Design the left antler of a life-size decoy buck: mature, five points, convincing through a rifle scope. The origin is midway between the ears, x forward, y left, z up. It stands on the head at (32, 53, 37), along (−0.25, 0.60, 0.76), on the floor of a 35 mm round recess. Its foot is 34 mm across; only above the recess's rim may the antler widen.

A plug closes its foot and carries the mounting peg. The plug is 30.2 mm across and 26 mm long, with a flange 34 mm across and 1.5 mm thick between antler and recess floor.

Stay within y = 300, x = −100 to 400 and z = 450. Keep it under 300 g, since a small servo swings the head. That joint turns about a line through (−5, −13, 0) along (0.07, 0.16, 0.98) and slips at 3.3 N m, so a knock on a point 0.36 m from the turning axis reaches about 9.2 N, and one nearer to it more. Sun and rain; 100 a year.

A solid nylon antler of this size would weigh about 0.7 kg, so it has to be hollow. Rotational moulding makes a closed, branched hollow in one piece, and tinted PA6 needs no paint. With a 2 mm wall, roughly 0.095 m² of surface gives 0.2 kg.

The beam sweeps out to the side and forward, with four tines; its own tip is the fifth point. Tips keep a radius of about 5 mm so that powder runs into them. In the mould the antler lies turned 45° about its peg, so it draws out sideways. Shallow flutes and 1 mm pearls give texture, and the pearls stay clear of the parting.

The foot is 34 mm across and drilled to 30.5 mm for the plug. At that ring, 9.2 N on the beam's tip, 0.34 m away, gives 3,100 / 1,360 mm³ = 2.3 MPa. The tip of the first tine is the harder case: it stands only 0.05 m from the turning axis, so a knock there reaches 3.3 / 0.05 = 66 N. At 0.20 m from the foot that gives up to 13,200 / 1,360 mm³ = 9.7 MPa, about a quarter of the 40 MPa or so at which moist PA6 yields.

CAD program (FreeCAD, mm):

```python
"""Antler left. The solid's origin is its seat on the head, with z up its foot and x and y turned 45 degrees about it for the mould.

The sculpted rows and the seat are given in the skull's frame, whose origin is midway between the ears.
"""

import math
import FreeCAD as App
import Part
from FreeCAD import Vector

BEAM_LEFT = [
    (22, 75, 68, 22), (15, 88, 85, 21), (4, 107, 97, 19), (-8, 130, 105, 17), (-18, 156, 115, 16), (-25, 184, 126, 16),
    (-20, 209, 138, 18), (0, 228, 141, 17), (26, 240, 143, 16), (54, 249, 146, 18), (84, 255, 144, 16), (116, 257, 143, 15),
    (149, 254, 141, 16), (180, 245, 139, 13), (210, 231, 138, 12), (244, 216, 137, 11), (278, 198, 138, 9), (308, 180, 144, 7), (331, 165, 153, 5),
]
TINES_LEFT = {
    1: [(8, 83, 130, 15), (4, 82, 160, 13), (0, 79, 196, 10), (-6, 73, 236, 5)],
    6: [(-33, 211, 186, 13), (-46, 224, 238, 13), (-55, 230, 296, 13), (-61, 221, 344, 9), (-62, 212, 382, 5)],
    9: [(54, 246, 190, 13), (62, 246, 234, 13), (75, 233, 282, 12), (90, 211, 320, 8), (107, 189, 347, 5)],
    12: [(147, 257, 178, 11), (154, 261, 201, 10), (171, 255, 228, 9), (185, 240, 244, 7), (198, 221, 255, 5)],
}
ANTLER_SEAT = (32, 53, 37)  # the left one; the right is its mirror image
ANTLER_WAY = (-0.25, 0.60, 0.76)
PEDICLE_D = 34
BURR = [(13, 21), (17, 25), (22, 25), (28, 22)]  # above the seat, radius
PEARL_D, PEARL_H, PEARL_REACH = 8, 1, 110  # knobs on the burr and the foot of the beam, up to so far from the seat
PEARL_FACING = 0.66  # those along the mould's parting are left off
PEARL_SCATTER = [(0.3, 0.2), (0.6, 0.7), (0.4, 0.5), (0.7, 0.3), (0.3, 0.8), (0.5, 0.25), (0.6, 0.55)]  # where they lie on one face after another
FLUTE, FLUTE_R = 0.14, 16  # depth as a share of the radius, from this radius up
DRILL_POINT = 118
ANTLER_WALL = 2
PLUG_BORE = 30.5
PLUG_FLANGE = 1.5
ANTLER_LAY = 45  # turned so about its peg, an antler draws out of its mould sideways


def mix(points, weights=None):
    """The weighted mean of some points."""
    weights = weights or [1] * len(points)
    total = sum(weights)
    return tuple(sum(w * v for w, v in zip(weights, column)) / total for column in zip(*points))


def rounds(rows, count, flute=0):
    """Round sections square to the line through rows (x, y, z, radius); the flutes fade where they grow thin."""
    line, rings, side = [Vector(*r[:3]) for r in rows], [], Vector(1, 0, 0)
    for k, row in enumerate(rows):
        way = (line[min(k + 1, len(rows) - 1)] - line[max(k - 1, 0)]).normalize()
        side = (side - way * side.dot(way)).normalize()
        across = way.cross(side)
        depth = flute * min(1, row[3] / FLUTE_R) ** 2
        ring = []
        for i in range(count):
            turn = 2 * math.pi * (i + 0.5) / count
            r = row[3] * (1 - depth * (i % 2))
            ring.append(tuple(line[k] + side * (r * math.cos(turn)) + across * (r * math.sin(turn))))
        rings.append(ring)
    return rings


def facing(ring):
    """Square to a ring, by the right hand."""
    return sum((Vector(*p).cross(Vector(*q)) for p, q in zip(ring, ring[1:] + ring[:1])), Vector())


def bezier_face(poles):
    """A bicubic face from its 4 x 4 poles."""
    surface = Part.BezierSurface()
    surface.increase(3, 3)
    for i, row in enumerate(poles, 1):
        for j, pole in enumerate(row, 1):
            surface.setPole(i, j, Vector(*pole))
    return surface.toShape()


class Loft:
    """A smooth closed body through rings of points, from which limbs may branch with a blend."""

    def __init__(self, rings):
        self.points, self.cells, self.ends = [], [], set()
        self.grid = [self.add(ring) for ring in rings]
        self.span(self.grid)
        self.shut(self.grid[0][::-1], self.grid[1])
        self.shut(self.grid[-1], self.grid[-2])

    def add(self, ring):
        self.points += ring
        return list(range(len(self.points) - len(ring), len(self.points)))

    def span(self, rings):
        self.cells += [(a[k - 1], a[k], b[k], b[k - 1]) for a, b in zip(rings, rings[1:]) for k in range(len(a))]

    def shut(self, ring, behind):
        """Closes an end with a low dome."""
        first = (len(ring) - 1) // 8
        ring, wide = ring[first:] + ring[:first], 2 * first + 1
        long = len(ring) // 2 - wide
        near, far = ring[:long + 1], ring[long + wide:2 * long + wide + 1][::-1]
        rows = [near, *([ring[-i], *self.add([(0, 0, 0)] * (long - 1)), ring[long + i]] for i in range(1, wide)), far]
        area = facing([self.points[k] for k in ring])
        onward = Vector(*mix([self.points[k] for k in ring])) - Vector(*mix([self.points[k] for k in behind]))
        rise = area * (math.copysign(0.16, area.dot(onward)) / math.sqrt(area.Length))
        for i in range(1, wide):
            for j in range(1, long):
                u, v = i / wide, j / long
                rim = [self.points[k] for k in (near[j], far[j], rows[i][0], rows[i][-1], near[0], near[-1], far[0], far[-1])]
                flat = mix(rim, (1 - u, u, 1 - v, v, -(1 - u) * (1 - v), -(1 - u) * v, -u * (1 - v), -u * v))
                self.points[rows[i][j]] = tuple(Vector(*flat) + rise * math.sqrt(16 * u * (1 - u) * v * (1 - v)))
        self.cells += [(a[k], a[k + 1], b[k + 1], b[k]) for a, b in zip(rows, rows[1:]) for k in range(long)]
        self.ends.update(*rows)

    def branch(self, rows, columns, rings, blend):
        """Opens the wall between two rows and two columns, and grows a limb from there through its rings."""
        (i0, i1), (j0, j1) = rows, columns
        at = lambda i, j: self.grid[i][j % len(self.grid[i])]
        window = {at(i, j) for i in range(i0, i1 + 1) for j in range(j0, j1 + 1)}
        self.cells = [cell for cell in self.cells if not window.issuperset(cell)]
        rim = ([at(i0, j) for j in range(j0, j1)] + [at(i, j1) for i in range(i0, i1)]
               + [at(i1, j) for j in range(j1, j0, -1)] + [at(i, j0) for i in range(i1, i0, -1)])
        edge = [self.points[k] for k in rim]
        if facing(edge).dot(facing(rings[0])) < 0:
            rings = [ring[::-1] for ring in rings]
        turn = min(range(len(rim)), key=lambda t: sum(math.dist(p, q) ** 2 for p, q in zip(edge, rings[0][t:] + rings[0][:t])))
        rings = [ring[turn:] + ring[:turn] for ring in rings]
        neck = [self.add([mix(pair, (blend - k, k + 1)) for pair in zip(edge, rings[0])]) for k in range(blend)]
        limb = [self.add(ring) for ring in rings]
        self.span([rim, *neck, *limb])
        self.shut(limb[-1], limb[-2])
        self.fair(rim + sum(neck, []))

    def fair(self, free, times=40):
        """Evens out the curvature at these points."""
        near = {}
        for cell in self.cells:
            for k in range(4):
                near.setdefault(cell[k - 1], []).append(cell[k])
        zone = {n for k in free for n in (k, *near[k])}
        for _ in range(times):
            bow = {k: [u - v for u, v in zip(mix([self.points[n] for n in near[k]]), self.points[k])] for k in zone}
            for k in free:
                self.points[k] = tuple(p + 0.3 * (u - v) for p, u, v in zip(self.points[k], bow[k], mix([bow[n] for n in near[k]])))

    def normals(self):
        out, room = {}, 0
        for cell in self.cells:
            a, b, c, d = (Vector(*self.points[k]) for k in cell)
            across = (c - a).cross(d - b)
            room += across.dot(a)
            across.normalize()
            for k in cell:
                out[k] = out.get(k, Vector()) + across
        return {k: n.normalize() * math.copysign(1, room) for k, n in out.items()}

    def patches(self, under=0, at_ends=0):
        """The 4 x 4 poles of each cell's face, on the surface or that far under it, and deeper at its ends."""
        aim = {k: tuple(Vector(*self.points[k]) - n * (under + at_ends * (k in self.ends))) for k, n in self.normals().items()}
        meets = {}
        for cell in self.cells:
            for k in range(4):
                meets.setdefault(cell[k], []).append(cell[k:] + cell[:k])
        poles = aim
        for _ in range(3):
            inner = {c[:2]: mix([poles[n] for n in c], (len(cells), 2, 1, 2)) for cells in meets.values() for c in cells}
            corner = {k: mix([inner[c[:2]] for c in cells]) for k, cells in meets.items()}
            poles = {k: aim[k] if k in self.ends else mix((poles[k], aim[k], corner[k]), (1, 1, -1)) for k in aim}

        def quarter(c):
            """At the cell's first point: the corner's pole, those of its two sides, and the inner one."""
            k = c[0]
            beside = {o[3]: o[:2] for o in meets[k]}
            sides = [mix((inner[k, n], inner[beside[n]])) for n in (c[1], c[3])]
            return corner[k], *sides, inner[c[:2]]

        quarters = [[quarter(cell[k:] + cell[:k]) for k in range(4)] for cell in self.cells]
        return [[[a[0], a[1], b[2], b[0]], [a[2], a[3], b[3], b[1]], [d[1], d[3], c[3], c[2]], [d[0], d[2], c[1], c[0]]] for a, b, c, d in quarters]

    def solid(self, under=0, at_ends=0):
        return Part.Solid(Part.Shell([bezier_face(poles) for poles in self.patches(under, at_ends)]))


def antler_seat():
    """In the skull's frame: z runs up the pedicle."""
    way = Vector(*ANTLER_WAY).normalize()
    x_dir = (Vector(1, 0, 0) - way * way.x).normalize()
    return App.Placement(Vector(*ANTLER_SEAT), App.Rotation(x_dir, way.cross(x_dir), way))


def antler_loft():
    count = 12
    seat = antler_seat()
    burr = [(*tuple(seat.multVec(Vector(0, 0, z))), r) for z, r in BURR]
    antler = Loft(rounds(burr + BEAM_LEFT, count, flute=FLUTE))
    for row, tine in TINES_LEFT.items():
        row += len(burr)
        ring = [antler.points[k] for k in antler.grid[row]]
        j = min(range(count), key=lambda j: math.dist(mix((ring[j - 1], ring[j], ring[(j + 1) % count])), tine[0][:3]))
        antler.branch((row - 1, row + 1), (j - 2, j + 2), rounds(tine, count, flute=FLUTE), blend=1)
    return antler


def point_depth(d):
    return d / 2 / math.tan(math.radians(DRILL_POINT / 2))


def bore(d, depth):
    """A hole drilled up from the origin; its full diameter ends at that depth."""
    return Part.makeCylinder(d / 2, depth).fuse(Part.makeCone(d / 2, 0, point_depth(d), Vector(0, 0, depth)))


def antler_place():
    """In the skull's frame: where an antler has its origin."""
    return antler_seat() * App.Placement(Vector(), App.Rotation(Vector(0, 0, 1), ANTLER_LAY))


def pearls(loft):
    """Their middles, on the faces that look toward a half of the mould."""
    laid, found = antler_place().inverse(), []
    for k, poles in enumerate(loft.patches(PEARL_D / 2 - PEARL_H)):
        where = PEARL_SCATTER[k % len(PEARL_SCATTER)]
        face = bezier_face(poles)
        at = laid.multVec(face.valueAt(*where))
        normal = laid.Rotation.multVec(face.normalAt(*where))
        if BURR[1][0] < at.z and at.Length < PEARL_REACH and abs(normal.y) > PEARL_FACING and all((at - other.Base).Length > PEARL_D for other in found):
            z_dir = normal.cross(Vector(0, 0, 1)).normalize()
            found.append(App.Placement(at, App.Rotation(normal * -1, normal.cross(z_dir), z_dir)))
    return found


def antler_body(loft, under=0):
    """The outside, or what lies that far under it; the melt gathers half as thick again in the points."""
    parts = [Part.makeCylinder(PEDICLE_D / 2 - under, BURR[0][0], Vector(0, 0, PLUG_FLANGE + under))]
    for place in pearls(loft):
        pearl = Part.makeSphere(PEARL_D / 2 - under)
        pearl.Placement = place
        parts.append(pearl)
    body = loft.solid(under, at_ends=under / 2)
    body.Placement = antler_place().inverse()
    return body.fuse(parts)


loft = antler_loft()
antler = antler_body(loft).cut([antler_body(loft, ANTLER_WALL), bore(PLUG_BORE, BURR[1][0])])

result = antler
Part.show(result)
```
